Between the rim of a hot steel pan and the plastic shell round it there is a gap that must be closed against spills of water, oil or solvent. The pan reaches 180 °C, and the shell should get as little of that heat as possible.

All sizes are from the pan's axis. The rim's underside is flat from 130 to 139.6 mm radius. The shell's top edge lies below it, from 136.1 to 138.6 mm radius. At the rear, 28 slots for cooling air cut down through this edge, each 3.6 mm wide and 22 mm deep; the gasket spans them, and they stay open below it. When three ties have drawn pan and shell together, the gap is 3.4 mm. The edge is moulded and the rim is drawn, so both wander by some tenths. The ties shouldn't have to pull hard. One is needed in each of 3,000 baths a year.

Soft, heat-proof and a poor conductor: that points to closed-cell silicone foam, which also keeps liquid out of its pores. A solid rubber ring would need far more force to follow an uneven rim.

The sheet is 5 mm thick. In a gap of 3.4 mm it is squeezed by 1.6 mm, about a third, so some tenths of waviness still leave it tight.

The ring runs from 132 to 139 mm radius. It covers the shell's 2.5 mm edge with foam to spare inside, and it stays on the flat part of the rim. The 7 mm width also keeps so soft a ring from rolling off the edge when it is glued on. It is a plain flat shape, cut from sheet with a steel-rule die, a cheap tool.

At the slots the ring rests only on the lands between them, each about 3.6 mm wide. It can't keep liquid out of the slots themselves, which must stay open for the air. There the pan's rim has to shed a spill: its edge hangs 7.5 mm outside the shell, so what runs over it drips clear. A splash from the side can still get in.

The part in build123d (millimetres):

```python
"""Pan gasket."""

from math import radians, tan
from build123d import *

CUT = Mode.SUBTRACT
SHELL_R = 139
FOAM_T = 5


def rod(d, z0, z1, at=(0, 0), draft=0):
    """A round pin from z0 to z1, which narrows by draft on its way."""
    plane, r, length = Plane((*at, z0), z_dir=(0, 0, z1 - z0)), d / 2, abs(z1 - z0)
    return Solid.make_cone(r, r - length * tan(radians(draft)), length, plane) if draft else Solid.make_cylinder(r, length, plane)


outer = 2 * SHELL_R
bore = 2 * SHELL_R - 14
z0 = 0
z1 = FOAM_T

with BuildPart() as part:
    add(rod(outer, z0, z1))
    add(rod(bore, z0, z1), mode=CUT)

result = part.part
```
